Cables pass up through the middle of a greased robot reducer, and this part keeps the grease away from them. It stands still while a gear and a seal turn round it.

Heights are from the floor of its seat, a recess of 60 mm bore and 4 deep, which the reducer's face closes from above; an O-ring of 48 bore in that face presses on whatever lies in the recess. The reducer's bore is 43 at its narrowest. A lip seal for a 42 mm shaft runs at 115 to 117 high and turns up to 160° each way at 220°/s. A hollow gear of 44 bore spins round the part at up to 1,340 rpm. Two acetal liners, 38 outside, are pressed in from the ends and need at least 60 mm each; the cables need their 34 bore. We need 300 a year.

The outside is fixed at 42 mm by the seal, and the liners ask for a 38 bore, so the wall is 2 mm. That leaves 0.5 mm to the reducer's bore and 1 mm to the spinning gear. The tube carries almost no load; it needs roundness and a smooth running face. C45 hollow bar, turned and then ground where the seal runs, gives both, and most of the bore is there already. The seal rubs at only π × 42 × 220 / 360 = 81 mm/s, so the face can stay soft. But turning leaves a fine spiral that can lead grease past the lip, however slow the seal: plunge-grind the tube from 112 to 120 high, to Ra 0.2 to 0.8 µm.

The tube is 122 mm long, which takes both liners and carries the running face past the seal's lip. A 1 x 2 mm chamfer at the top lets the lip slide on without a cut. The flange is 59.96 across, which centres the tube in its recess. It is 3.9 thick, 0.1 less than the recess, so the reducer seats on its own face and the O-ring alone holds the tube down. Chamfers at both ends of the bore start the liners.

The part in CadQuery (millimetres):

```python
"""Cable tube."""

import cadquery as cq

LEAD_IN = 0.5
PLAY = 0.04
TUBE_D = 42
TUBE_BORE = 38
TUBE_L = 122
TUBE_FLANGE = 60
TUBE_FLANGE_T = 4

r, rim, inner = TUBE_D / 2, (TUBE_FLANGE - PLAY) / 2, TUBE_BORE / 2
flange = TUBE_FLANGE_T - 0.1  # stays under the reducer's seat; its O-ring holds it down

# The half section (radius, z)
tube = (
    cq.Workplane("XZ")
    .polyline([(inner + 1, 0), (rim, 0), (rim, flange), (r, flange), (r, TUBE_L - 2), (r - 1, TUBE_L),
               (inner + LEAD_IN, TUBE_L), (inner, TUBE_L - LEAD_IN), (inner, 1)])
    .close()
    .revolve(360, (0, 0, 0), (0, 1, 0))
)

result = tube
```
